- Fixed half of a rotary valve that joins one common line to any of ten others.
- Datum: valve axis and sealing face. Angles run counter-clockwise seen from outside; the first port is at 0°.
- Rotor: PTFE face 23 mm across, pressed on with 470 N. Its groove, 2 mm wide, runs from the centre to 8 mm radius and must never join two ports.
- Housing: 68 mm across, bore 38 mm; its rim stands 4 mm outside the sealing face. M4 threads at 29.5 mm radius, at 60, 180 and 290°.
- Outside, ten hose fittings and one port left open to air, all 1/4-28. Fittings seal on a flat bottom 8 mm down; hexagon 8 mm, the outer ones tightened by socket spanner.
- Liquids: buffers, stains with ethanol; 1 bar; 4 to 40 °C.
- Removed by the user for cleaning.
- 500 a year.

The fittings want to be far apart and the sealing points close together. The ports therefore sit on an 18 mm radius, 11.1 mm apart, which leaves room round each 8 mm hexagon. From their floors, 2.5 mm passages slant in at 29° to the 8 mm circle. There the land between two openings is 2.4 mm, wider than the 2 mm groove, so it leaves one port before it meets the next.

That slant sets the thickness: 8 mm of port plus 18 mm of passage, 26 mm in all.

PVDF resists these liquids and is stiff enough to hold a thread and a flat face. The piece is turned from bar and drilled, and its sealing face is lapped last.

A spigot 37.9 mm across and 4 mm long centres it in the housing. Three 4.5 mm holes, unevenly spaced like the housing's threads, let it go back in one position only.

The model, in OpenSCAD:

```openscad
// Stator. z = 0 is the outer face and z points outward; the sealing face, the brief's datum, lies at z = -26.

$fn = 96;

M4_CLEAR = 4.5;
EDGE = 0.5;
ONE_WAY = [60, 180, 290];
VALVE = 68;
VALVE_BORE = 38;
VALVE_SCREW_R = 29.5;
SEAL_R = 8;
STATOR_THICK = 26;
SPIGOT = 4;
PORTS = 10;
PORT_R = 18;
PASSAGE = 2.5;
PORT = 6.35;
PORT_DRILL = 5.5;
PORT_DEEP = 8;
PORT_THREAD = 6.5;
eps = 0.01;

SLANT = atan((PORT_R - SEAL_R) / (STATOR_THICK - PORT_DEEP));
SLANT_LONG = norm([PORT_R - SEAL_R, STATOR_THICK - PORT_DEEP]);

module ring(radius, count, start = 0) {
    for (i = [0 : count - 1])
        rotate([0, 0, start + i * 360 / count])
            translate([radius, 0, 0])
                children();
}

module one_way(radius) {
    for (angle = ONE_WAY)
        rotate([0, 0, angle])
            translate([radius, 0, 0])
                children();
}

// The turned body, with its lowest and highest rims chamfered.
module body() {
    spigot_r = VALVE_BORE / 2 - 0.05;
    rotate_extrude($fn = 192)
        polygon([
            [0, -STATOR_THICK],
            [spigot_r - EDGE, -STATOR_THICK],
            [spigot_r, -STATOR_THICK + EDGE],
            [spigot_r, -STATOR_THICK + SPIGOT],
            [VALVE / 2, -STATOR_THICK + SPIGOT],
            [VALVE / 2, -EDGE],
            [VALVE / 2 - EDGE, 0],
            [0, 0]
        ]);
}

module through_hole(d) {
    translate([0, 0, -STATOR_THICK - 1])
        cylinder(d = d, h = STATOR_THICK + 2);
}

module port() {
    translate([0, 0, -PORT_DEEP])
        cylinder(d = PORT_DRILL, h = PORT_DEEP + eps);
    translate([0, 0, -PORT_THREAD])
        cylinder(d = PORT, h = PORT_THREAD + eps);
}

module stator() {
    difference() {
        body();
        through_hole(PASSAGE);
        // Slanted passages from the seal face out to the ports.
        ring(SEAL_R, PORTS)
            translate([0, 0, -STATOR_THICK])
                rotate([0, SLANT, 0])
                    cylinder(d = PASSAGE, h = 2 * (SLANT_LONG + 1), center = true);
        port();
        ring(PORT_R, PORTS) port();
        one_way(VALVE_SCREW_R) through_hole(M4_CLEAR);
    }
}

stator();
```
